This is the fixed member of a strain wave reducer for robot joints. It carries the internal gear and stands between motor plate and arm. z runs from the motor plate's face toward the output.

- Motor plate: 90 H7 recess, 6 deep. Arm: 113 H7 bore, face at z = 12.
- On a 125 circle: twelve clearance holes and twelve threads for M6, in turn.
- Bearing ring: face at z = 35, outside 112, bore 92 up to z = 37.8; sixteen M4 screws on 104, reaching z = 27.7.
- Teeth from z = -3 to 12: 202, module 0.4, 20°, shift 3.24, tips 82.7, roots 84.
- A toothed cup, tips 82.6, slides in from the output side. Its wall is 80.9 across and needs grease round it.
- O-rings: 100 x 2 at the motor plate, 92 x 1.5 at the bearing ring.
- Torque: 333 N m often, 550 N m rarely.
- 3,000 a year.

The torque enters at the teeth and leaves at the M6 circle, so the teeth lie within the 12 mm flange and its 3 mm pilot. The flange is 138 across, which leaves 3.2 of metal outside the clearance holes.

The material is austempered ductile iron, turned from hollow bar. At 3,000 a year the 202 teeth are broached, which needs a clear way through: behind them the bore opens to 95 for grease and narrows only to 86, still wider than the 84 roots. A 0.5 chamfer on the output side leads the cup in.

The pilots, 90 and 113, are ground. A 91.98 spigot centres the bearing ring and ends at z = 37.5, 0.3 short of the ring's recess, so the faces at z = 35 meet first. The M4 holes are tapped 10 deep, past the screws' ends. Both O-ring grooves are cut in this part's faces.

The model, in CadQuery:

```python
"""Housing. Mounting flange, body and circular spline in one; the teeth have a lead-in at both ends."""

import math
import cadquery as cq

EDGE = 0.5
LEAD_IN = 0.3
SLIP = 0.02
PITCH = {3: 0.5, 4: 0.7, 6: 1.0, 8: 1.25, 10: 1.5}
MODULE, PRESSURE_ANGLE = 0.4, 20
RING_TEETH = 202
RING_SHIFT = 3.24  # cam, cup and housing are gauged and picked as a set
RING_TIP_D, RING_ROOT_D = 82.7, 84  # the cup, while it is round, slides through the housing's tips
FLANGE_D, FLANGE_T = 138, 12
MOTOR_PILOT_D, MOTOR_PILOT_Z = 90, -3  # h7, for the 90 H7 recess of the motor plate
BODY_PILOT_D, BODY_PILOT_Z = 113, 16.5  # h7, for the robot's link
BODY_D, SEAM_Z = 112, 35
MOUNT_PCD, MOUNT_COUNT, MOUNT_HOLE_D, MOUNT_THREAD = 125, 12, 6.6, 6
SPIGOT_D, SPIGOT_Z = 92, 37.5
CAVITY_D, CAVITY_Z, THROAT_D, THROAT_Z = 95, 26, 86, 30.5  # grease room round the cup
SEAM_GROOVE_W = 2.1
SEAM_GROOVE_H = 1.15
MOTOR_GROOVE_D, MOTOR_GROOVE_W, MOTOR_GROOVE_H = 100.2, 2.7, 1.5  # the ring is stretched on the inner wall
RING_SCREW_PCD = 104
RING_SCREW_COUNT = 16
RING_SCREW = 4
RING_TAP_DEPTH, RING_DRILL_DEPTH = 10, 12.5


def half_section(corners):
    """Half the section of a turned piece, from corners (diameter, z). A third size chamfers the corner."""
    points = []
    for i, (d, z, *size) in enumerate(corners):
        corner = cq.Vector(d / 2, z)
        if size:
            for next_d, next_z, *_ in (corners[i - 1], corners[(i + 1) % len(corners)]):
                along = (cq.Vector(next_d / 2, next_z) - corner).normalized()
                points.append(corner + along * size[0])
        else:
            points.append(corner)
    return cq.Workplane("XZ").polyline(points).close()


def polar(r, angle):
    return r * math.cos(math.radians(angle)), r * math.sin(math.radians(angle))


def flank(teeth, shift, d):
    """Degrees from the middle of an outer tooth, or of an inner gap, to its involute flank at diameter d."""
    rack = math.radians(PRESSURE_ANGLE)
    roll = math.acos(MODULE * teeth * math.cos(rack) / d)
    return math.degrees((math.pi / 2 + 2 * shift * math.tan(rack)) / teeth + math.tan(rack) - rack - math.tan(roll) + roll)


def gear_teeth(teeth, shift, low_d, high_d, height):
    """The teeth of a wheel, from z = 0 up, with the first on +X."""
    side = [polar(d / 2, flank(teeth, shift, d)) for d in (low_d - MODULE, low_d, high_d)]
    other = [(x, -y) for x, y in side]
    tooth = (
        cq.Workplane("XY")
        .moveTo(*side[0])
        .threePointArc(side[1], side[2])
        .threePointArc((high_d / 2, 0), other[2])
        .threePointArc(other[1], other[0])
        .close()
        .extrude(height)
        .val()
    )
    return cq.Workplane("XY").polarArray(0, 0, 360, teeth).eachpoint(lambda loc: tooth.moved(loc), True)


def blind_thread(size, tap_depth, drill_depth):
    """A tapped hole from z = 0 down, with the drill's point."""
    core = size - PITCH[size]
    point = core / 2 / math.tan(math.radians(70))
    return half_section([
        (0, 0), (size, 0), (size, -tap_depth), (core, -tap_depth), (core, -drill_depth), (0, -drill_depth - point),
    ]).revolve(360, (0, 0, 0), (0, 1, 0))


housing = half_section([
    (RING_TIP_D, MOTOR_PILOT_Z, LEAD_IN), (MOTOR_PILOT_D, MOTOR_PILOT_Z, EDGE), (MOTOR_PILOT_D, 0),
    (FLANGE_D, 0, EDGE), (FLANGE_D, FLANGE_T, EDGE), (BODY_PILOT_D, FLANGE_T),
    (BODY_PILOT_D, BODY_PILOT_Z), (BODY_D, BODY_PILOT_Z + EDGE), (BODY_D, SEAM_Z, LEAD_IN),
    (SPIGOT_D - SLIP, SEAM_Z), (SPIGOT_D - SLIP, SPIGOT_Z, EDGE), (THROAT_D, SPIGOT_Z, EDGE),
    (THROAT_D, THROAT_Z), (CAVITY_D, CAVITY_Z), (CAVITY_D, FLANGE_T), (RING_TIP_D, FLANGE_T, EDGE),
]).revolve(360, (0, 0, 0), (0, 1, 0))

# O-ring grooves in the motor face and at the foot of the spigot
for z, d, width, depth in ((0, MOTOR_GROOVE_D, MOTOR_GROOVE_W, MOTOR_GROOVE_H), (SEAM_Z, SPIGOT_D - SLIP, SEAM_GROOVE_W, -SEAM_GROOVE_H)):
    groove = cq.Workplane("XY", origin=(0, 0, z)).circle(d / 2 + width).circle(d / 2).extrude(depth)
    housing = housing.cut(groove)

# Plain and tapped mounting holes in turn
for d, start in ((MOUNT_HOLE_D, 0), (MOUNT_THREAD, 180 / MOUNT_COUNT)):
    housing = (
        housing.copyWorkplane(cq.Workplane("XY", origin=(0, 0, FLANGE_T)))
        .polarArray(MOUNT_PCD / 2, start, 360, MOUNT_COUNT)
        .cskHole(d, d + 2 * LEAD_IN, 90)
    )

ring_tap = blind_thread(RING_SCREW, RING_TAP_DEPTH, RING_DRILL_DEPTH).val()
housing = housing.cut(
    cq.Workplane("XY", origin=(0, 0, SEAM_Z))
    .polarArray(RING_SCREW_PCD / 2, 0, 360, RING_SCREW_COUNT)
    .eachpoint(lambda loc: ring_tap.moved(loc), True)
)

housing = housing.cut(
    gear_teeth(RING_TEETH, RING_SHIFT, RING_TIP_D, RING_ROOT_D, FLANGE_T - MOTOR_PILOT_Z)
    .translate((0, 0, MOTOR_PILOT_Z))
)

result = housing
```
